- Carries the pulley where a gantry's motor comes in, and passes half the drive on to a second belt. Both ends are used.
- Datum: the belt's middle; positions apply to each side.
- Pulley: bore 12.02 mm, reaching to 15.5. Two M3 set screws, 90° apart, at 12 on one side.
- Ball bearings: bore 12 mm, from 15.5 to 20.5. The inner rings must sit tight, yet reach their places without force along the shaft's ends.
- Coupling hubs: bore 12.01 mm, clamped from 30 to 44. The next shaft begins at 47.
- Load: 1.6 N m at the input; 270 N of belt pull at the middle.
- Indoors and dry, unpainted.
- Quantity: 200 a year.

The fits decide this shaft. Between the outer faces of the bearings, 41 mm in all, it is ground to 12.005 mm, so the inner rings press on. Beyond them both ends drop to 11.985 mm, so bearings and coupling hubs slide over freely. It ends 44 mm from the middle each way, at the full depth of the hubs and 3 mm short of the next shaft.

Two flats 0.5 mm deep and 6 mm long lie under the set screws. They carry the torque without slip, and burrs from the screws stay below the surface, so the pulley still comes off. They end 0.5 mm before the bearing seat.

With 135 N at each bearing, 18 mm from the middle, bending is 2,430 N mm, or 14 MPa in a 12 mm bar. Torsion adds about 6 MPa at the flats. Strength is no issue, so I take 303 stainless, which turns easily and needs no coating on its fits.

The part in build123d (millimetres):

```python
"""Through shaft."""

from build123d import *

EDGE = 0.5
PULLEY_L = 31
SET_Z = 12
SET_WAYS = [(1, 0), (0, 1)]  # two set screws, each on a flat
SHAFT_D, SHAFT_OUT, FLAT_DEEP, FLAT_L = 12, 44, 0.5, 6
BEARING_W = 5
BEARING_Y = PULLEY_L / 2
JOURNAL_D, STUB_D = SHAFT_D + 0.005, SHAFT_D - 0.015  # k5 under the inner rings; g6 outside them, where bearing and coupling slide on
SHAFT_IN = BEARING_Y + BEARING_W
CUT = Mode.SUBTRACT


def facing(point, normal, x_dir=None):
    """A place on a face, with its z pointing out of the metal."""
    return Plane(point, x_dir=x_dir, z_dir=normal).location


def turned(outline):
    """The half section (radius, z) of a round piece."""
    with BuildSketch(Plane.XZ) as section:
        Polygon(*outline, align=None)
    return section.sketch


def shaft_lands(start, end):
    """(diameter, from, to) of the journal, and of each stub that stands out of a housing."""
    return [land for land in [(STUB_D, start, -SHAFT_IN), (JOURNAL_D, -SHAFT_IN, SHAFT_IN), (STUB_D, SHAFT_IN, end)] if land[1] < land[2]]


start = -SHAFT_OUT
end = SHAFT_OUT

with BuildPart() as part:
    revolve(turned([(0, start), *[(d / 2, z) for d, *ends in shaft_lands(start, end) for z in ends], (0, end)]), Axis.Z)
    chamfer([part.edges().sort_by(Axis.Z)[k] for k in (0, -1)], EDGE)
    with Locations([facing((x * SHAFT_D / 2, y * SHAFT_D / 2, SET_Z), (x, y, 0), (0, 0, 1)) for x, y in SET_WAYS]):  # flats
        Box(FLAT_L, SHAFT_D, 2 * FLAT_DEEP, mode=CUT)

result = part.part
```
